In a robot's shoulder joint, 80 a year, this part holds motor, rear bearing and driver board, and is clamped between a bearing carrier and a bracket by six M3 screws and two 3 mm pins on a 64 mm circle, the pins 80 degrees to either side of one screw. From the carrier's face, the carrier's 50 mm spigot enters by 1.5 mm, the bracket's ring with its 56 mm bore bears at 3, the 50 mm stator's core lies from 13.2 to 26.2 with 3 mm of winding at each end, and a 24 x 5 mm bearing starts at 30 and must slide against a 0.5 mm spring washer behind it. The board, 54 mm across, has its underside at 41 and three M2.5 screws on a 35 mm circle, and two 1 mm leads must reach it, one from the motor and one from a brake that lies ahead of the motor, at 5.5.

Rotor and stator must run true, so the stator's bore, the spigot's bore and the bearing seat are turned in one part. I use 6061, which also carries the motor's heat to the bracket.

A flange of 70 mm, 3 thick, is what the screws clamp. The body behind it is 55.96 mm and slides into the bracket with a wall of 3 mm round the stator. A step of 0.6 mm in the bore stops the stator at 26.2, where it is bonded. The bearing seat is 24.01 mm, a sliding fit, and a 1 mm lip behind it backs the washer.

Three posts, 4.5 mm high, lift the board. The motor's lead goes through a 3.4 mm hole in the back. The brake's lead can't pass the stator inside, so it leaves by a window in the wall and runs back in a groove 1.2 mm deep, under the bracket's ring.

The model, in CadQuery:

```python
"""Shoulder motor housing; z runs back from the joint's output face, and the carrier's face is at z = 39."""

import math
import cadquery as cq


def polar(radius, angle):
    return radius * math.cos(math.radians(angle)), radius * math.sin(math.radians(angle))


def bolt_circle(diameter, count):
    return [polar(diameter / 2, (k + 0.5) * 360 / count) for k in range(count)]


SLIP = 0.02  # off the radius of the body, which slides into the bracket
JOURNAL = 0.01  # on the journal of a ball bearing, and on a seat in which one slides
LEAD = 0.5  # lead-in chamfers
PITCH = {2.5: 0.45, 3: 0.5, 4: 0.7, 5: 0.8, 6: 1.0, 8: 1.25}
CLEAR = {2.5: 2.9, 3: 3.4, 4: 4.5, 5: 5.5, 6: 6.6, 8: 9}
OD, LENGTH = 70, 36
PCD, COUNT, PINS = 64, 6, (10, 170)
BODY, STATOR, STACK = 56, 50, 13
CASE_PIN_D = 3
ROTOR_BEARING = (15, 24, 5)  # 6802-2RZ C3: bore, outside and width
BRAKE_WAY, BRAKE_WAY_DEPTH, BRAKE_WAY_ASIDE = 3.4, 1.2, 2  # the groove for the brake's lead, beside the motor's
END_TURNS = 3  # of the winding, each side of the stack
DRIVER_PCD = 35
DRIVER_LIFT = 4.5
LEAD_HOLE_R = 16.3
MOTOR_PLUG = 90


def panel(x0, x1, z0, z1, radius, a, b):
    """A plate from y = a to y = b, with its corners rounded."""
    return (
        cq.Workplane("XY", origin=(x0, a, z0))
        .box(x1 - x0, b - a, z1 - z0, centered=False)
        .edges("|Y")
        .fillet(radius)
    )


# Where things lie along a joint's axis
z_seat = LENGTH + 3
z_ring = LENGTH + 6
z_motor = LENGTH + 13.2
z_rear = LENGTH + 14 + STACK + 2 * END_TURNS
z_back = z_rear + 6.5
z_board = z_back + DRIVER_LIFT

bore, body, seat = STATOR / 2, (BODY - 2 * SLIP) / 2, (ROTOR_BEARING[1] + JOURNAL) / 2
stop = z_motor + END_TURNS + STACK
driver_screws = [polar(DRIVER_PCD / 2, MOTOR_PLUG + angle) for angle in (60, 180, 300)]
case_pins = [polar(PCD / 2, angle) for angle in PINS]

part = (
    cq.Workplane("XZ")
    .polyline([
        (bore, z_seat + LEAD),
        (bore + LEAD, z_seat),
        (OD / 2, z_seat),
        (OD / 2, z_ring - LEAD),
        (OD / 2 - LEAD, z_ring),
        (body, z_ring),
        (body, z_back),
        (seat - 1.5, z_back),
        (seat - 1.5, z_back - 1),
        (seat, z_back - 1),
        (seat, z_rear + LEAD),
        (seat + LEAD, z_rear),
        (bore - 0.6, z_rear),
        (bore - 0.6, stop),
        (bore, stop),
    ])
    .close()
    .revolve(360, (0, 0, 0), (0, 1, 0))
)

bosses = cq.Workplane("XY", origin=(0, 0, z_back)).pushPoints(driver_screws).circle(2.75).extrude(z_board - z_back)
part = part.union(bosses)

# Blind threads, with the tap drill three pitches deeper
part = (
    part.copyWorkplane(cq.Workplane("XY", origin=(0, 0, z_board)))
    .pushPoints(driver_screws)
    .hole(2.5, 5.5)
    .pushPoints(driver_screws)
    .hole(2.5 - PITCH[2.5], 5.5 + 3 * PITCH[2.5])
)

# For the screws and pins that pass through gear, brake seat and housing
case_holes = (
    cq.Workplane("XY", origin=(0, 0, z_seat))
    .pushPoints(bolt_circle(PCD, COUNT))
    .circle(CLEAR[3] / 2)
    .extrude(z_ring - z_seat)
    .pushPoints(case_pins)
    .circle(CASE_PIN_D / 2)
    .extrude(z_ring - z_seat)
)
lead_hole = (
    cq.Workplane("XY", origin=(0, 0, z_rear))
    .pushPoints([polar(LEAD_HOLE_R, MOTOR_PLUG)])
    .circle(3.4 / 2)
    .extrude(z_back - z_rear)
)
part = part.cut(case_holes).cut(lead_hole)

# The brake's lead leaves by a window, and passes the stator in a groove under the bracket's ring
way = (-BRAKE_WAY_ASIDE - BRAKE_WAY / 2, -BRAKE_WAY_ASIDE + BRAKE_WAY / 2, z_ring + 0.5)
part = part.cut(panel(*way, z_motor + 1, 1.6, bore - 1, body))
part = part.cut(panel(*way, z_back + 2, 1.6, body - BRAKE_WAY_DEPTH, body))

result = part
```
